Behind this panel lie the plugs of a robot's two arm harnesses; it comes off at every service. It also offers the user a socket and two air outlets, and stores a setting key on its inner side.

Datum: panel centre, seen from outside; mm.

- The torso has a raised flat 200 x 140, lower corners R58, upper corners R28, and an opening 166 x 106 in it.
- M4 threads at (±76, 60), (±90, −6), (±42, −60).
- Socket and air outlets: 14 thread, 21 hexagon outside, 17 nut inside.
- Key: lies flat, M4 thread in its middle. From there it reaches 18 to each side, 18.5 up and 14.5 down; the lower part is on the left, out to 2 right of the middle.
- The torso turns and stops quickly; the panel carries only its fittings.
- Oil mist and wiping down.
- 300 a year.

The panel is lifted off often and rides on a turning torso, so light sheet suits it. All its fittings bring their own nuts or threads, so it needs no threads itself, and soft 5052 aluminium is enough. It is laser cut, tumbled and painted.

At 196 x 136 mm, with R56 corners below and R26 above, it leaves an even 2 mm of the torso's flat showing. It is 3 mm thick and has six 4.5 mm screw holes.

The three fittings stand in a row at y 8, 40 mm apart, which leaves room for a spanner round the 21 mm hexagons.

The key's screw hole is at (0, 33). There the key ends 0.7 mm above the middle socket's nut and 1.5 mm below the top of the torso's opening, so it goes in with the panel.

CAD program (build123d, mm):

```python
"""Back panel."""

from build123d import *

CLEAR = {2: 2.4, 2.5: 2.9, 3: 3.4, 4: 4.5, 5: 5.5, 6: 6.6, 8: 9}
KEY_STOWED = (0, 33)
BACK_PANEL = (196, 136)
BACK_SCREWS = [(sx * x, y) for x, y in ((76, 60), (90, -6), (42, -60)) for sx in (-1, 1)]
BACK_PORT_X, BACK_PORT_Y = 40, 8
PANEL_T = 3
PORT_HOLE = 14.5


def back_outline(inset=0.0):
    with BuildSketch() as outline:
        Rectangle(BACK_PANEL[0] - 2 * inset, BACK_PANEL[1] - 2 * inset)
        fillet(outline.vertices().group_by(Axis.Y)[0], 56 - inset)
        fillet(outline.vertices().group_by(Axis.Y)[-1], 26 - inset)
    return outline.face()


with BuildPart() as part:
    with BuildSketch():
        add(back_outline())
        with Locations(BACK_SCREWS + [KEY_STOWED]):
            Circle(CLEAR[4] / 2, mode=Mode.SUBTRACT)
        with Locations([(k * BACK_PORT_X, BACK_PORT_Y) for k in (-1, 0, 1)]):
            Circle(PORT_HOLE / 2, mode=Mode.SUBTRACT)
    extrude(amount=PANEL_T)

result = part.part
```
